The rotor shaft of a 750 W servo motor, 20,000 a year. Datum: the motor's mounting face and axis; rearward is plus.

- Customer's end: 16 h6 from −40 to −4, key 5 × 5 × 25 to DIN 6885. 392 N radial at −35, 147 N thrust either way, 7.1 N m peak, 4,500 rpm.
- Lip seal for a 20 mm shaft, from −1.5 to 4.5, slid on from the front.
- Front bearing: bore 20, from 7 to 21, pressed on from the front and held by a 20 × 1.2 circlip. Rear bearing: bore 15, from 100 to 111.
- Eight magnets, inner radius 14.05, from 33.5 to 90.5; their flux returns through the shaft.
- A spacer ring at each end of the magnets: 5 long, bore 27, with a flat 13 from the axis.
- Encoder hub: bore 8, seated at 112, 14 deep, drawn on by an M4 screw and clocked by a 2 mm pin at 113.5.
- Key, flats and pin share one angle.

The shaft carries load, flux and angle, so it is one piece of magnetic steel: C45, turned from both ends, with ground bearing seats.

The magnets sit directly on a 28 mm diameter, which saves a yoke. From there the steps fall both ways, so every ring goes on from its own end. The collar behind the front bearing is 25.6 mm; a groove of 19 mm in front of it takes the circlip.

Bending at the 16 mm shoulder is 392 × 31 / 402 = 30 MPa before notch effects, so the customer's diameter is ample.

The seal's land is hardened against wear at 4.7 m/s. It measures 19.95, so the front bearing passes without touching it, and starts with a 25° ramp from 17.6 that opens the lips.

The keyway is 30 mm long and runs out at the tip. Keyway, flats and pin hole are cut in one set-up, which keeps their angles together. The rear stub is 8 mm, tapped M4.

The model, in CadQuery:

```python
"""Shaft."""

import math
import cadquery as cq

SHAFT_D, TIP_AT, SHOULDER_AT = 16, -40, -4
KEY_W = 5
KEYWAY_L = 30
KEYWAY_DEPTH = 3
SHAFT_UNDER = 0.005
CENTRE_D = 3.2
RAMP_D, RAMP_ANGLE = 17.6, 25  # the shoulder leads the seal's lips on, to DIN 3760
LEAD_IN, GLUE = 0.5, 0.02  # GLUE: the play of a seat that takes retaining compound
PITCH = {2: 0.4, 2.5: 0.45, 3: 0.5, 4: 0.7}
DOWEL_SEAT = 2 + GLUE
FRONT_BEARING = (20, 47, 14, 28.6)
REAR_BEARING = (15, 35, 11, 21.4)
FRONT_BEARING_AT, REAR_BEARING_AT, BEARING_FIT = 7, 100, 0.01  # seats k5
PLATE_AT = FRONT_BEARING_AT + FRONT_BEARING[2]
FRONT_CLIP = (19, 1.2, 4, 2.6, 2)
LAND_D = 19.95
STACK_AT, SHEETS, SHEET_T = 33.5, 114, 0.5
STACK_L = SHEETS * SHEET_T
STACK_END_AT = STACK_AT + STACK_L
MAGNET_SEAT_D = 28
RING_SEAT_D = 27
RING_FLAT = 13
MAGNET_RING_L = 5
COLLAR_D, NECK_D = 25.6, 19.5
STUB_D, STUB_AT, STUB_END_AT, STUB_THREAD = 8, 112, 125.5, 7.2
HUB_PIN_AT = 113.5
HUB_PIN_DEPTH = 4.2


def lean(height, angle):
    """How far a drafted wall moves over its height."""
    return height * math.tan(math.radians(angle))


def half(*points):
    """The half section of a round piece, from (diameter, z) corners."""
    return cq.Workplane("XZ").polyline([(d / 2, z) for d, z in points]).close()


def tap_drill_depth(size, depth):
    """Depth of the drill's full diameter under a blind thread."""
    return depth + 1.6 * PITCH[size]


def tapped(size, depth):
    """A blind tapped hole from z = 0 down, with the drill's point."""
    core, drilled = size - PITCH[size], tap_drill_depth(size, depth)
    section = half((0, 0), (size, 0), (size, -depth), (core, -depth), (core, -drilled), (0, -drilled - lean(core / 2, 20)))
    return section.revolve(360, (0, 0, 0), (0, 1, 0))


MAGNET_RINGS_AT = (STACK_AT - MAGNET_RING_L, STACK_END_AT)  # the front face of each
SHAFT_STEPS = [(SHAFT_D - SHAFT_UNDER, TIP_AT, SHOULDER_AT), (FRONT_BEARING[0] + BEARING_FIT, SHOULDER_AT, PLATE_AT), (COLLAR_D, PLATE_AT, MAGNET_RINGS_AT[0]), (RING_SEAT_D, MAGNET_RINGS_AT[0], STACK_AT),
               (MAGNET_SEAT_D, STACK_AT, STACK_END_AT), (RING_SEAT_D, STACK_END_AT, STACK_END_AT + MAGNET_RING_L), (NECK_D, STACK_END_AT + MAGNET_RING_L, REAR_BEARING_AT),
               (REAR_BEARING[0] + BEARING_FIT, REAR_BEARING_AT, STUB_AT), (STUB_D - 0.02, STUB_AT, STUB_END_AT)]  # diameter, from, to
STUB_SINK, HUB_PIN_DRILL = 5, (1.8, 5)  # centre in the mouth of the M4 thread; the pin's hole before reaming


def shaft_profile(steps):
    """Corners from tip to tail; each step but the magnets' seat has a lead-in toward the nearer end."""
    corners = []
    for d, start, end in steps:
        if start == SHOULDER_AT:
            corners += [(RAMP_D, start), (d, start + (d - RAMP_D) / 2 / lean(1, RAMP_ANGLE))]
        else:
            corners += [(d - 2 * LEAD_IN, start), (d, start + LEAD_IN)] if start < STACK_AT else [(d, start)]
        corners += [(d, end - LEAD_IN), (d - 2 * LEAD_IN, end)] if end > STACK_END_AT else [(d, end)]
    return corners


groove, wall, (drilled, deep) = FRONT_CLIP[0], FRONT_BEARING_AT - FRONT_CLIP[1] - 0.1, HUB_PIN_DRILL
shaft = half(
    (0, TIP_AT + lean(CENTRE_D / 2, 60)), (CENTRE_D, TIP_AT), *shaft_profile(SHAFT_STEPS), (STUB_SINK, STUB_END_AT), (0, STUB_END_AT - lean(STUB_SINK / 2, 60))
).revolve(360, (0, 0, 0), (0, 1, 0))

# circlip groove, and the seal's land, which the bearing passes without touching
shaft = shaft.cut(
    half((groove, FRONT_BEARING_AT), (COLLAR_D, FRONT_BEARING_AT), (COLLAR_D, SHOULDER_AT), (LAND_D, SHOULDER_AT), (LAND_D, wall), (groove, wall))
    .revolve(360, (0, 0, 0), (0, 1, 0))
)
shaft = shaft.cut(tapped(4, STUB_THREAD).translate((0, 0, STUB_END_AT)))

# the keyway runs out at the tip
shaft = shaft.cut(
    cq.Workplane("YZ", origin=(SHAFT_D / 2 - KEYWAY_DEPTH, 0, TIP_AT))
    .slot2D(2 * KEYWAY_L, KEY_W, 90)
    .extrude(KEYWAY_DEPTH)
)

# two flats clock the magnet rings and a pin the encoder's hub, all in line with the keyway
for station in MAGNET_RINGS_AT:
    shaft = shaft.cut(
        cq.Workplane("XY")
        .box(2, RING_SEAT_D, MAGNET_RING_L, centered=(False, True, False))
        .translate((RING_FLAT, 0, station))
    )
shaft = (
    shaft.copyWorkplane(cq.Workplane("YZ", origin=(STUB_D / 2, 0, HUB_PIN_AT)))
    .pushPoints([(0, 0)])
    .cboreHole(drilled, DOWEL_SEAT, HUB_PIN_DEPTH, deep)
)

result = shaft
```
